One end of the tilting head on a welding positioner turns on this pivot, which also passes 70 N m of tilt torque from a gear sector into the head. Measured outward from the outer face of the head's 8 mm mild steel cheek, which has a 30.2 mm hole, the sector's hub (30 mm bore, 8 x 7 mm key) occupies 6 to 41.6 mm, a plain bush of 30 mm bore lies at 42 to 58 mm, and a cap drawn up by an M8 screw must seat at 58.6 mm, clear of the bush. The journal has to line up with the pivot at the head's other end, the bush carries up to 1.5 kN (1,000 N of tooth force plus 500 N allowed for weight), the surroundings are dusty, and 1,000 are needed a year.

The stub carries 1.5 kN and passes 70 N m through one key, so it is solid and turned from S355 bar, which also welds well to the cheek. Its spigot enters the cheek by 5 mm. A 42 mm collar, 6 mm thick, sets the sector's place, and one 29.9 mm journal serves both hub and bush.

The journal is finished and keyed after welding, because the heat would otherwise pull it out of line. It is masked when the head is painted.

The keyway is 25 mm long. The key sees 70 N m / 15 mm = 4.7 kN on a straight flank of 17 x 3.4 mm, about 80 MPa. At the keyway's inner end the bending is at most 1,500 N x 38.5 mm = 58 N m, or 34 MPa counting only the 26 mm circle left beside the slot. The end has an M8 thread 14 mm deep for the cap's screw.

The part in CadQuery (millimetres):

```python
"""Left trunnion."""

import cadquery as cq

PITCH = {3: 0.5, 4: 0.7, 5: 0.8, 6: 1, 8: 1.25, 10: 1.5}
CORE = {3: 2.5, 4: 3.3, 5: 4.2, 6: 5, 8: 6.8, 10: 8.5}
KEY = {12: (4, 4, 2.5, 1.8), 15: (5, 5, 3, 2.3), 18: (6, 6, 3.5, 2.8), 30: (8, 7, 4, 3.3)}  # DIN 6885 by shaft: wide, high, in shaft, in hub
TRUNNION_D = 30
COLLAR_D = 42
TRUNNION_END = 162.6
TILT_X = -125
TILT_HUB_IN = 15
CRADLE_LEFT = -104
CHEEK_T = 8


def keyseat(d, z, length):
    """A shaft's keyway, on +x."""
    wide, _, deep, _ = KEY[d]
    return cq.Workplane("YZ", origin=(d / 2 - deep, 0, z)).slot2D(length, wide, 90).extrude(deep)


JOURNAL_D, TRUNNION_THREAD, TRUNNION_KEY = TRUNNION_D - 0.1, 14, (24, 25)  # the key's middle and length
LEFT_STUB = CRADLE_LEFT - TILT_X - TILT_HUB_IN, TRUNNION_END + CRADLE_LEFT


def trunnion(collar, length):
    """z = 0 is the cheek's outer face."""
    stub = (
        cq.Workplane("XY", origin=(0, 0, 3 - CHEEK_T))
        .circle(JOURNAL_D / 2)
        .extrude(length - (3 - CHEEK_T))
        .edges("%CIRCLE")
        .chamfer(1)
    )
    stub = stub.union(cq.Workplane("XY").circle(COLLAR_D / 2).extrude(collar))
    # A blind thread, drilled two pitches further.
    return (
        stub.faces(">Z")
        .workplane(origin=(0, 0, length))
        .cboreHole(CORE[8], 8, TRUNNION_THREAD, TRUNNION_THREAD + 2 * PITCH[8])
    )


result = trunnion(*LEFT_STUB).cut(keyseat(TRUNNION_D, *TRUNNION_KEY))
```
